Small gear motors drive lead screws lying beside them, and one gear shape is to serve both shafts.
- Shafts 10 mm apart, turning at equal speed, up to 1,333 rpm.
- Both shafts: 3 mm with a flat 1.25 mm from the axis.
- On the screw, the gear bears on a thrust bearing's washer, 3 mm bore and 7.8 mm outside. This face is the datum. On one screw in five, the fixed flange of a bronze bush, 6.2 mm across, has its face there instead, and the gear runs on it.
- A fixed plate stands 0.2 mm proud of the washer, with an 8.2 mm hole round it; the teeth must clear it.
- A nut holds the gear from the far side, locked where the screw just turns without end play; its thread starts 3.6 mm from the washer.
- Room across the gear: 11.6 mm.
- Torque: up to 59 N mm. Thrust through the gear: 590 N at rest on the washer; 280 N in a knock on the bush's flange.
- Greased, indoors; 12,000 a year.

At 12,000 a year, sintered steel gives teeth, hub and D-shaped bore in one pressing.

Equal speed at 10 mm centres means two equal gears. Module 0.5 with 20 teeth gives a 10 mm pitch diameter and 11 mm over the tips, inside the 11.6 mm room. The teeth are 3 mm wide and carry 59 / 5 = 12 N, about 24 MPa at the root.

A hub 0.7 mm high reaches the washer through the plate's hole and keeps the teeth 0.5 mm off the plate. Its end is 5.6 mm across, so 590 N presses it with about 34 MPa. On the bush's flange, 280 N makes 16 MPa, which greased bronze bears in a knock. Hub sides lean 8 degrees to leave the punch. The whole gear is 3.7 mm long, just past the start of the nut's thread, so the nut can bear on it.

The model, in CadQuery:

```python
"""Spur gear. z = 0 is the teeth's face on the hub's side; the washer's face, the brief's datum, lies at z = 0.7, on the hub's end."""

import math
import cadquery as cq

SHAFT_D = 3
SHAFT_FLAT = 1.25
MODULE, TEETH, BACKLASH, GEAR_W, GEAR_HUB_D, GEAR_HUB_DRAFT, GEAR_GAP = 0.5, 20, 0.05, 3, 5.8, 8, 0.5
FLANGE_T = 1.3
HOUSING_BOTTOM = -61.3
PLATE_T = 1.5
GEAR_TOP = HOUSING_BOTTOM - PLATE_T - GEAR_GAP
GEAR_HUB_L = HOUSING_BOTTOM - FLANGE_T - GEAR_TOP


def polar(r, angle):
    return r * math.cos(math.radians(angle)), r * math.sin(math.radians(angle))


def teeth(count, module=MODULE):
    """An involute gear's outline, with a tooth on +x."""
    pitch = module * count / 2
    base, root, tip = pitch * math.cos(math.radians(20)), pitch - 1.25 * module, pitch + module
    foot = max(base, root + 0.1)
    middle = (foot + tip) / 2
    involute = lambda r: math.tan(math.acos(base / r)) - math.acos(base / r)
    half = lambda r: math.degrees((math.pi * module / 2 - BACKLASH) / (2 * pitch) + involute(pitch) - involute(max(r, base)))
    outline = cq.Workplane("XY").moveTo(*polar(root, -half(root)))
    for k in range(count):
        turn = 360 * k / count
        outline = (
            outline
            .lineTo(*polar(foot, turn - half(foot)))
            .threePointArc(polar(middle, turn - half(middle)), polar(tip, turn - half(tip)))
            .threePointArc(polar(tip, turn), polar(tip, turn + half(tip)))
            .threePointArc(polar(middle, turn + half(middle)), polar(foot, turn + half(foot)))
            .lineTo(*polar(root, turn + half(root)))
            .threePointArc(polar(root, turn + 180 / count), polar(root, turn + 360 / count - half(root)))
        )
    return outline.close()


def d_section(d, flat):
    y = math.sqrt((d / 2) ** 2 - flat ** 2)
    return cq.Workplane("XY").moveTo(flat, -y).threePointArc((-d / 2, 0), (flat, y)).close()


def gear_bore():
    return d_section(SHAFT_D + 0.03, SHAFT_FLAT + 0.02)


hub = cq.Workplane("XY").circle(GEAR_HUB_D / 2).extrude(GEAR_HUB_L, taper=GEAR_HUB_DRAFT)
gear = (
    teeth(TEETH)
    .extrude(-GEAR_W)
    .union(hub)
    .cut(gear_bore().extrude(10, both=True))
)

result = gear
```
